A small magnet lifts the lock slider of a brace's knee joint by 4 mm at each step, up to 5,000 times a day. This part joins the two.

Take z 0 as the slider's top face. The slider has a 3 mm through bore, 5.6 mm deep. Above it a fixed cover lies from z 0.35 to 1.85, with a slot 4.5 mm wide. A loose roller, 4.2 mm outside, 3.1 in the bore and 3.8 long, must turn freely from z 2.05 up; a hand-operated cam pushes against it. The magnet's plunger is 4 mm in diameter and crosses at z 8.15. Its end is forked by a 1.2 mm slot and has a 1.5 mm eye, parallel to z.

When the plunger hits its stop, the slider is caught through this part. We reckon with 160 N. Some damp gets in. Yearly need: 100.

The eye decides the thin end: a 1.4 mm tip that passes both cheeks of the fork. The blow is hard on it. If the lower cheek takes all 160 N, 1 mm above the shoulder, the tip bends with 160 / 0.27 = 590 MPa. So I use 420 stainless, hardened to 48 HRC, with a 0.3 mm radius at the tip's root.

All diameters share one axis, so it is turned. The foot is ground to 3.02 mm and pressed 4.15 mm into the slider until a 3.5 mm collar seats. The collar passes the cover's slot and carries the roller at z 2.05. Above it, 3 mm of diameter runs in the roller's bore up to z 5.85. The plunger, 0.3 mm higher, keeps the roller on, so no clip is needed.

CAD program (build123d, mm):

```python
"""Actuating bolt. The slider is called wedge here, and its top face, the brief's z 0, lies at z 9.15."""

from build123d import *

WEDGE_PLAY = 0.05
WEDGE_RELIEF = 0.3
LID_Z = 9.5
LID_T = 1.5
BOLT_D = 3
BOLT_TIP_D = 1.4
BOLT_ROOT_R = 0.3
BOLT_FOOT = 5
BOLT_COLLAR_D = 3.5
MAGNET_AXIS = 6.3
PLUNGER_D = 4
MAGNET_Z = LID_Z + LID_T
PLUNGER_Z, ROLLER_Z = MAGNET_Z + MAGNET_AXIS, MAGNET_Z + 0.2


def outline(*points):
    """A closed polygon that faces up, whichever way its points run."""
    area = sum(a[0] * b[1] - a[1] * b[0] for a, b in zip(points, points[1:] + points[:1]))
    with BuildSketch() as sketch:
        Polygon(*(points if area > 0 else points[::-1]), align=None)
    return sketch.sketch


def turned(*profile):
    """A body of revolution about z from (r, z) corners."""
    with BuildPart() as part:
        with BuildSketch(Plane.XZ):
            add(outline(*profile))
        revolve(axis=Axis.Z)
    return part.part


def bolt_profile():
    """The foot is pressed into the wedge until the collar seats; the roller turns on top of the collar."""
    foot, r, collar, seat_z = (BOLT_D + 0.02) / 2, BOLT_D / 2, BOLT_COLLAR_D / 2, LID_Z - WEDGE_PLAY - WEDGE_RELIEF
    shoulder, top = PLUNGER_Z - PLUNGER_D / 2 - BOLT_ROOT_R, PLUNGER_Z + PLUNGER_D / 2 - 0.2
    return [(foot - 0.2, BOLT_FOOT), (foot, BOLT_FOOT + 0.4), (foot, seat_z), (collar, seat_z), (collar, ROLLER_Z), (r, ROLLER_Z),
            (r, shoulder), (BOLT_TIP_D / 2, shoulder), (BOLT_TIP_D / 2, top - 0.2), (BOLT_TIP_D / 2 - 0.2, top)]


profile = bolt_profile()
with BuildPart() as bolt:
    add(turned((0, profile[0][1]), *profile, (0, profile[-1][1])))
    shoulder = bolt.faces().filter_by(Axis.Z).sort_by(Axis.Z)[-2]
    fillet(shoulder.inner_wires().edges(), BOLT_ROOT_R)

result = bolt.part
```
